- Lower carrier for a drone propeller's two folding blades; it turns with the motor at up to 4,700 rpm.
- Datum: the shaft's axis. Blade pivots are at x = ±32, each an M6 screw that arrives from above with 5.8 mm left for thread.
- Motor: flat top with a 16 mm centring boss, 3 mm high, and M3 threads on a 31 mm circle at 60°, 120°, 240° and 300° from x.
- Each blade pulls outward with up to 6.3 kN. A second plate above the blades takes about half of this.
- Blades must fold at least 80° either way.
- Torque 7.6 N·m. Dust and pesticide mist.
- 6,000 a year.

Everything this part touches is flat, so it is a plate: 7075-T6, cut by laser, then drilled, tapped and anodised. No die is needed, and the strong alloy keeps it thin.

The thread sets the thickness. Screws with 5.8 mm to give fill a 6 mm plate without reaching through.

The arms are 24 mm wide. Across an M6 hole, (24 - 6) × 6 = 108 mm² remains, so half of 6.3 kN gives about 30 MPa. 7075-T6 yields near 500 MPa, which leaves room for the stress peak at the thread and for repeated starts.

The middle widens to a 42 mm disc to hold the four motor screws, with R6 where arms and disc meet. The centre hole is reamed to 16 mm, since it alone centres the propeller; the 3.4 mm screw holes leave the M3 screws some play.

The part in FreeCAD (millimetres):

```python
"""Blade hub."""

from math import cos, radians, sin, sqrt

import FreeCAD as App
import Part
from FreeCAD import Vector

SIDES = (1, -1)
PILOT_D = 16
HUB_T, HUB_L, HUB_W, HUB_D, HUB_CIRCLE = 6, 88, 24, 42, 31
BLADE_PIVOT = 32
DOWN = Vector(0, 0, -1)


def polar(radius, angle):
    return radius * cos(radians(angle)), radius * sin(radians(angle))


def bores(holes):
    return [Part.makeCylinder(d / 2, depth + 3, at - DOWN * 3, DOWN) for at, d, depth in holes]


HUB_SCREWS = [polar(HUB_CIRCLE / 2, angle) for angle in (60, 120, 240, 300)]
# position, diameter, depth
HUB_HOLES = [
    *[(Vector(s * BLADE_PIVOT, 0, HUB_T), 6, HUB_T + 3) for s in SIDES],
    *[(Vector(x, y, HUB_T), 3.4, HUB_T + 2) for x, y in HUB_SCREWS],
    (Vector(0, 0, HUB_T), PILOT_D, HUB_T + 6),
]


def hub_blank():
    r = 6  # fillet between the arms and the round middle
    end_x = (HUB_L - HUB_W) / 2
    half_w = HUB_W / 2
    hub_r = HUB_D / 2

    # Fillet centre, its two tangent points and the middle of its arc
    centre = Vector(sqrt((hub_r + r) ** 2 - (half_w + r) ** 2), half_w + r, 0)
    on_arm = Vector(centre.x, half_w, 0)
    on_hub = centre * (hub_r / (hub_r + r))
    middle = centre + ((on_arm - centre) + (on_hub - centre)).normalize() * r

    edges = []
    for s in SIDES:
        # Each pass draws half the outline, the second turned by 180 degrees
        def p(x, y):
            return Vector(s * x, s * y, 0)

        edges += [
            Part.Arc(p(end_x, -half_w), p(HUB_L / 2, 0), p(end_x, half_w)).toShape(),
            Part.LineSegment(p(end_x, half_w), p(on_arm.x, on_arm.y)).toShape(),
            Part.Arc(p(on_arm.x, on_arm.y), p(middle.x, middle.y), p(on_hub.x, on_hub.y)).toShape(),
            Part.Arc(p(on_hub.x, on_hub.y), p(0, hub_r), p(-on_hub.x, on_hub.y)).toShape(),
            Part.Arc(p(-on_hub.x, on_hub.y), p(-middle.x, middle.y), p(-on_arm.x, on_arm.y)).toShape(),
            Part.LineSegment(p(-on_arm.x, on_arm.y), p(-end_x, half_w)).toShape(),
        ]
    return Part.Face(Part.Wire(edges))


hub = hub_blank().extrude(Vector(0, 0, HUB_T))
hub = hub.cut(bores(HUB_HOLES))

result = hub
Part.show(result)
```
